A hand-turned shaft drives the table of a bench grinder, and this part carries the shaft in a steel front plate. The plate is 12 mm thick with a 20 mm bore. Measured from the plate's front face, a gear on the shaft begins 14 mm behind and the handwheel's hub 20 mm in front; the 14.95 mm journal fills the space between. The hand pushes with up to 30 N, 93 mm in front of that face, while the gear teeth push with 92 N, 20 mm behind it. The shaft turns slowly, back and forth all day, in abrasive dust. It is oiled once a shift from above through a press-in ball oiler, 8 mm across and 8 mm long. We need 300 a year.

Hand and teeth together tip the shaft with 30 x 90 + 92 x 23 = 4,800 N mm, or 4.8 N m. A bearing only as long as the plate would take over 500 N at each edge. I use the whole space, 33.6 mm. With the pressure highest at the ends, the lever is two thirds of that length, so tipping puts 4,800 / 22.4 = about 215 N on each end. The teeth also push 92 - 30 = 62 N harder than the hand, and half of that falls on each end: the rear takes about 245 N in all, the front 185 N. 0.2 mm stays free at each end.

The bore is 15 mm, which gives the journal 0.05 mm of play. Pressing the sleeve in closes the bore by about 0.025 mm inside the plate, half of that play, so the bore is reamed to 15 mm again afterwards. The rear part is 20.03 mm across and presses into the plate. In front, a 35 mm head stops it against the plate and is thick enough for the oiler in its top. A 3 mm hole leads the oil to a groove in the bore, 17 mm across and 5 mm wide, which spreads it round the journal.

Tin bronze CuSn12 suits slow, oiled running on steel. Seat, bore and groove are turned in one holding, so they are concentric; the oiler's hole is drilled afterwards.

CAD program (FreeCAD, mm):

```python
"""Traverse sleeve, drawn on end: z = 0 is the plate's front face, +z points to the handwheel, and +y is up on the machine."""

import FreeCAD as App
import Part
from FreeCAD import Vector

UP = Vector(0, 0, 1)
BACK = Vector(0, 1, 0)
ORIGIN = Vector(0, 0, 0)
PRESS = 0.03
SADDLE_Y = (-133, 192)
OILER_D = 8
OILER_L = 8
APRON_T = 12
APRON_FRONT = SADDLE_Y[0] - APRON_T
GEAR_Y = -131
OIL_PORT = 3
JOURNAL_D = 15
SLEEVE_D, SLEEVE_OUT, SLEEVE_HEAD_D, SLEEVE_OILER_Z, SLEEVE_GROOVE = 20, 20, 35, 8, (17, 5)

edge = 0.5
bore = JOURNAL_D / 2
body = (SLEEVE_D + PRESS) / 2
head = SLEEVE_HEAD_D / 2
start = APRON_FRONT - GEAR_Y + 0.2
end = SLEEVE_OUT - 0.2

# (r, z) outline, with the outer corners chamfered
points = [
    (bore, start + edge), (bore + edge, start),
    (body - edge, start), (body, start + edge),
    (body, 0),
    (head - edge, 0), (head, edge),
    (head, end - edge), (head - edge, end),
    (bore + edge, end), (bore, end - edge),
]
profile = Part.makePolygon([Vector(r, 0, z) for r, z in points + points[:1]])
sleeve = Part.Face(profile).revolve(ORIGIN, UP, 360)

groove_d, groove_l = SLEEVE_GROOVE
sleeve = sleeve.cut(Part.makeCylinder(groove_d / 2, groove_l, Vector(0, 0, SLEEVE_OILER_Z - groove_l / 2)))

# The oiler's pocket runs 1 mm past the head; its port runs in to the bore
sleeve = sleeve.cut(Part.makeCylinder(OILER_D / 2, OILER_L + 1, Vector(0, head - OILER_L, SLEEVE_OILER_Z), BACK))
sleeve = sleeve.cut(Part.makeCylinder(OIL_PORT / 2, head, Vector(0, 0, SLEEVE_OILER_Z), BACK))

result = sleeve
Part.show(result)
```
